This lid closes a wafer box against dust and light. Millimetres from the bench (z), centre plane (x) and cassette's middle, rearward (y), lid shut.
- Base joint: x ±216, y -196 to 192, corners R34; nose 168 wide, 20 forward; z 160, rising at 75° to 246 at y -110. Tongue 4.6 to 8.6 inside the edge, 4.5 high.
- Cassette: flanges x ±143 to ±182, y ±155, top z 344, rising 2 at most; 5 mm pins at x -160, y ±143, to z 349.5; handle to y -181.5 within x ±60. Wafer tops up to z 343, untouched under 100 N on the roof.
- Hinges x ±132, axis y 201, z 248.5: tapping screws 2.9 x 16 through a 3.6 mm foot, at 14.5 and -9.5 in x from each hinge, y 187.5, seat z 269; legs braced at 22.5 and -17.5 from it, y 191, z 291 to 300.
- Latch hooks x ±147, 38 wide, pull 90 N down at y -194, z 173.
- Static-dissipative, washed at 60 °C; 10,000 a year.

Stiffness over the wafers settles the roof. It is 3 mm thick with its inside at z = 352, about 9 mm above the highest. Outside ribs, 12 mm high and about 48 mm apart, make it some 12 times as stiff as the bare sheet and leave the inside free.

Injection moulding in dissipative polypropylene gives the rim, ribs and hinge bosses in one piece, and all of them draw straight.

- **Groove:** 5.5 mm deep, so the 4.5 mm tongue never bottoms and the joint faces meet.
- **Hold-downs:** four short ribs end at z = 344.5, half a millimetre over the cassette's flanges.
- **Nose:** the front wall follows the joint's nose and so clears the handle.
- **Side walls:** the inside narrows in five shallow terraces, which keep the wall between about 2.6 and 3.8 mm.
- **Keepers:** a rounded ridge as wide as each hook stands on the rim.
- **Hinges:** bosses take the screws, and two buttresses back each leaf's legs.

CAD program (build123d, mm):

```python
"""Lid."""

from functools import cache
from math import radians, tan
from build123d import *

WALL, RIB, DRAFT = 3, 2.2, 0.6
HALF, FRONT, REAR, CORNER_R = 216, -196, 192, 34
LOW, HIGH = 160, 246
STEP_Y, STEP_ANGLE, STEP_LOW_R, STEP_HIGH_R = -110, 75, 26, 22
BAY, BAY_HALF, BAY_ANGLE, BAY_R = 20, 84, 65, (16, 6)
FLANGE = 8.5
COLLAR = 23
LID_RIM = [(0, 0), (4, 0), (4.5, 5.5), (8.7, 5.5), (9.3, 0), (12.8, 0, 1), (13.8, COLLAR - WALL), (13.8, COLLAR), (10.3, COLLAR, 2), (9.5, FLANGE), (0.5, FLANGE)]
ROOF, ROOF_R, LID_INSET, LID_DRAFT = 355, 11, 16.5, 3.1
LID_CORNER_R, LID_BAY_R = 42, (36, -9)
TERRACES, TERRACE_WALL, TERRACE_DRAFT = 5, 3.8, 1.05  # shallow, so that the wall stays even
PLAIN_Y, PLAIN_Z = (-58, 140), 268  # here a slope takes the place of one terrace in the side walls
BAND_Y, BAND_R, BAND_PROUD = (-102, -52, 92), 3.8, 2.4
HOLD_DOWN_Y, HOLD_DOWN_X, HOLD_DOWN_WIDTH, HOLD_DOWN_PLAY = (-132, 118), 136, 3.8, 0.5
ROOF_RIB, ROOF_RIB_HEIGHT, ROOF_RIB_X, ROOF_RIB_Y = 1.8, 12, (-96, -48, 0, 48, 96), (*BAND_Y, -4, 44)
SPRUE_Y, SPRUE_D = BAND_Y[1], 5.5  # its foot stays where two ribs cross
TOP = 344
AXIS_Y = REAR + 9
AXIS_Z = HIGH + 2.5
HINGE_X = 132
KNUCKLE = 20
KNUCKLE_D = 14.5
FOOT_X = -2.5
HEEL_X = (FOOT_X - KNUCKLE, FOOT_X + KNUCKLE)
LEG = 52
LEG_LEAN = 3.8
LEG_PAD = 10
BUTTRESS, BUTTRESS_ROOT = 3.3, -35
SEAT = HIGH + COLLAR - AXIS_Z
SCREW_X = (FOOT_X - 12, FOOT_X + 12)
SCREW_Y = -13.5
BOSS_D = 7
PILOT_D = 2.3
PILOT_DEPTH = 14
LATCH_X = 147
LEVER_WIDTH = 38
KEEPER = [(0.6, FLANGE - 1), (0.8, 13.9, 1), (3.8, 12.1), (4, FLANGE - 1)]


def slope(angle):
    return tan(radians(angle))


def shape(corners):
    """A face through corners (u, v), or (u, v, radius) where they are round."""
    with BuildSketch() as sketch:
        Polygon(*[c[:2] for c in corners])
        for u, v, radius in (c for c in corners if len(c) == 3):
            fillet(sketch.vertices().sort_by_distance((u, v, 0))[0], radius)
    return sketch.face()


def both_sides(corners):
    return [*corners, *[(-c[0], *c[1:]) for c in reversed(corners)]]


def prism(corners, plane=Plane.YZ, half=300):
    with BuildPart() as part:
        extrude(plane * shape(corners), half, both=True)
    return part.part


def tapered(corners, start, end, angle):
    """A solid that has its corners at height start and narrows by angle toward height end."""
    face = Pos(0, 0, start) * shape(corners)
    with BuildPart() as part:
        extrude(face if face.normal_at().Z * (end - start) > 0 else -face, abs(end - start), taper=angle)
    return part.part


def plate(corners, x, thickness, z, angle):
    """An upright plate at x that has its thickness at height z, and thins upward by angle a side (downward if negative)."""
    ends = min(c[1] for c in corners) - 1, max(c[1] for c in corners) + 1
    wedge = both_sides([(thickness / 2 - (h - z) * slope(angle), h) for h in ends])
    return Pos(x, 0, 0) * (prism(corners) & prism(wedge, Plane.XZ))


def rim_corners(inset, corner=CORNER_R, bay=BAY_R):
    """The right half in plan: the bay's nose and root, then the front and rear corners."""
    nose = BAY_HALF - inset * slope(BAY_ANGLE / 2)
    return [(nose, FRONT - BAY + inset, bay[0] - inset), (nose + BAY / slope(BAY_ANGLE), FRONT + inset, bay[1] + inset),
            (HALF - inset, FRONT + inset, corner - inset), (HALF - inset, REAR - inset, corner - inset)]


def step_corners(lift):
    y = STEP_Y - lift * slope(STEP_ANGLE / 2)
    return [(y - (HIGH - LOW) / slope(STEP_ANGLE), LOW + lift, STEP_LOW_R - lift), (y, HIGH + lift, STEP_HIGH_R + lift)]


def above(lift):
    """All that lies over the joint face, lifted."""
    return prism([(-300, LOW + lift), *step_corners(lift), (300, HIGH + lift), (300, 500), (-300, 500)])


def shelf(inset, lift):
    """A stepped plate, one wall thick, that ties a rim to its shell."""
    return (prism(both_sides(rim_corners(inset)), Plane.XY, ROOF) & above(lift - WALL)) - above(lift)


def rim(section):
    *front, rear = rim_corners(0)
    corners = [(x, y, LOW, r) for x, y, r in front] + [(HALF, *c) for c in step_corners(0)] + [(*rear[:2], HIGH, rear[2])]
    start = (0, FRONT - BAY, LOW)
    with BuildPart() as part:
        with BuildLine():
            FilletPolyline(start, *[c[:3] for c in corners], (0, REAR, HIGH), radius=[c[3] for c in corners])
        sweep(Pos(start) * (Plane.YZ * shape(section)))
        mirror(about=Plane.YZ)
    return part.part


def leaf_face(depth, behind=0):
    """A point on the front of a hinge leaf, or behind it, at a depth under the axis."""
    return behind - KNUCKLE_D / 2 - depth * slope(LEG_LEAN), -depth


def hinge_seat(rim_depth, reach, length):
    """About the hinge's axis: two screw bosses with ribs to the wall for a leaf's foot, and two buttresses for its legs."""
    with BuildPart() as seat:
        with BuildSketch(Plane.XY.offset(-SEAT)):
            with Locations(*[(x, SCREW_Y) for x in SCREW_X]):
                Circle(BOSS_D / 2)
                Rectangle(RIB, reach, align=(Align.CENTER, Align.MAX))
        extrude(amount=SEAT - rim_depth, taper=-DRAFT)
        with Locations(*[(x, SCREW_Y, -SEAT) for x in SCREW_X]):
            Hole(PILOT_D / 2, PILOT_DEPTH)
        corners = [(REAR - AXIS_Y - 0.6, -rim_depth), leaf_face(LEG - LEG_PAD), leaf_face(LEG), (BUTTRESS_ROOT, -length),
                   (BUTTRESS_ROOT, 1 - SEAT), (SCREW_Y - reach, 1 - SEAT), (SCREW_Y - reach, -rim_depth)]
        add([plate(corners, x, BUTTRESS, -rim_depth, -DRAFT) for x in HEEL_X])
    return seat.part


HINGES = [Pos(x, AXIS_Y, AXIS_Z) for x in (-HINGE_X, HINGE_X)]
TURNED_OVER = Rot(0, 180, 0)
LEDGE_Z = LOW + COLLAR - WALL


def lid_inset(z):
    return LID_INSET + (z - LEDGE_Z) * slope(LID_DRAFT)


def lid_outline(z, wall=0):
    return both_sides(rim_corners(lid_inset(z) + wall, LID_CORNER_R, LID_BAY_R))


def lid_room():
    """The lid's inside, which narrows in terraces toward the roof, less the four ribs that keep the cassette's flanges down."""
    rise = (ROOF - WALL - LEDGE_Z) / TERRACES
    with BuildPart() as room:
        for z in (LEDGE_Z + k * rise for k in range(TERRACES)):
            add(tapered(lid_outline(z, TERRACE_WALL), z - 1, z + rise, TERRACE_DRAFT))
        fillet(room.edges().group_by(Axis.Z)[-1], ROOF_R - WALL)
        step = LEDGE_Z + 3 * rise
        x = HALF - lid_inset(step) - TERRACE_WALL - slope(TERRACE_DRAFT)
        wedge = prism([(x, step), (x + 2, PLAIN_Z), (x + 2, step)], Plane.XZ.offset(-sum(PLAIN_Y) / 2), (PLAIN_Y[1] - PLAIN_Y[0]) / 2)
        add([wedge, wedge.mirror(Plane.YZ)], mode=Mode.SUBTRACT)
        with BuildSketch(Plane.XY.offset(ROOF - WALL)):
            with Locations(*[(side * (HOLD_DOWN_X + HALF) / 2, y) for side in (-1, 1) for y in HOLD_DOWN_Y]):
                SlotOverall(HALF - HOLD_DOWN_X, HOLD_DOWN_WIDTH)
        extrude(amount=TOP + HOLD_DOWN_PLAY - (ROOF - WALL), taper=3, mode=Mode.SUBTRACT)
    return room.part


def band():
    """A rounded rib that runs up both sides and sinks into the roof."""
    sunk = BAND_R - BAND_PROUD
    with BuildPart() as part:
        with BuildLine(Plane.XZ) as path:
            FilletPolyline(*both_sides([(HALF - lid_inset(z) - sunk, z) for z in (LEDGE_Z, ROOF - BAND_R - 0.3)]), radius=BAND_R + 1)
        with BuildSketch(Plane(path.line @ 0, x_dir=(0, 1, 0), z_dir=path.line % 0)):
            Circle(BAND_R)
        sweep()
    return part.part


def roof_rib(at, start, end):
    """A rib on the roof at x = at, between two edges of the rim; it runs out into the roof's rounding."""
    inset, low, high = lid_inset(ROOF) + ROOF_R / 2, ROOF - WALL + 0.5, ROOF + ROOF_RIB_HEIGHT
    run = inset + high - low
    return plate([(start + inset, low), (start + run, high, 10), (end - run, high, 10), (end - inset, low)], at, ROOF_RIB, ROOF, DRAFT)


@cache
def make_lid():
    with BuildPart() as lid:
        add(tapered(lid_outline(LOW), LOW, ROOF, LID_DRAFT))
        fillet(lid.edges().group_by(Axis.Z)[-1], ROOF_R)
        with Locations(*[(0, y) for y in BAND_Y]):
            add(band())
        # a grid of ribs keeps the roof off the wafers under a hand or a second box
        add([roof_rib(x, FRONT - BAY * (abs(x) < BAY_HALF), REAR) for x in ROOF_RIB_X])
        add([Rot(0, 0, 90) * roof_rib(y, -HALF, HALF) for y in ROOF_RIB_Y])
        with BuildSketch(Pos(0, SPRUE_Y, ROOF)):
            Circle(SPRUE_D / 2)
        extrude(amount=ROOF_RIB_HEIGHT, taper=2)
        add(above(COLLAR - WALL), mode=Mode.INTERSECT)
        add(shelf(13, COLLAR))
        with Locations(*[place * TURNED_OVER for place in HINGES]):
            add(hinge_seat(HIGH + FLANGE - 1 - AXIS_Z, 8, 94))
        add(lid_room(), mode=Mode.SUBTRACT)
        add(rim(LID_RIM))
        with Locations((-LATCH_X, FRONT, LOW), (LATCH_X, FRONT, LOW)):
            add(prism(KEEPER, half=LEVER_WIDTH / 2))
    return lid.part


result = make_lid()
```
